- A ball screw turns inside a hollow rod that slides over it. This part keeps the screw's free end in the middle of the rod.
- Datum: the end of the screw's 12 mm thread; x outward.
- Screw: 8 mm journal from x 0, with a 12 mm retaining clip from x 8.1.
- Rod: 24 mm bore, plain steel, over the whole travel.
- Motion: the screw turns at up to 3,000 rpm; the rod slides at 200 mm/s.
- Load: under 2 N; the whole screw weighs 0.135 kg.
- The rod is closed at its far end, so its air has to pass this part.
- Grease from the screw is present.
- 400 a year.

Sliding on two steel faces under almost no load suits acetal, turned from rod. The bush is free on both: 8.1 mm on the journal and 23.8 mm in the bore, so it may turn with the screw or stay with the rod. At 8 mm long it fills the journal up to the clip with 0.1 mm to spare.

Air is the other matter. The rod's bore displaces 452 mm² x 200 mm/s = 0.09 l/s. The gap round the outside is only 7.5 mm², so four 3 mm holes add 28 mm².

They sit on a 16 mm circle. There they clear the thread and the clip, both 12 mm across, by 0.5 mm, and leave 2.4 mm of wall inside and out. Chamfers of 0.5 mm help the rod over the bush at assembly.

The model, in CadQuery:

```python
"""Screw tip bush. Its z is the brief's x, with zero at the end of the screw's thread."""

import cadquery as cq

LEAD_IN = 0.5
TIP_BUSH_L = 8
TIP_BUSH_D, TIP_BUSH_BORE, VENT_D, VENT_PCD = 23.8, 8.1, 3, 16

bush = (
    cq.Workplane("XY")
    .circle(TIP_BUSH_D / 2)
    .circle(TIP_BUSH_BORE / 2)
    .extrude(TIP_BUSH_L)
    .edges("%CIRCLE")
    .chamfer(LEAD_IN)
    .faces(">Z")
    .workplane(origin=(0, 0, TIP_BUSH_L))
    .polarArray(VENT_PCD / 2, 0, 360, 4)
    .hole(VENT_D)  # the air in the rod passes here
)

result = bush
```
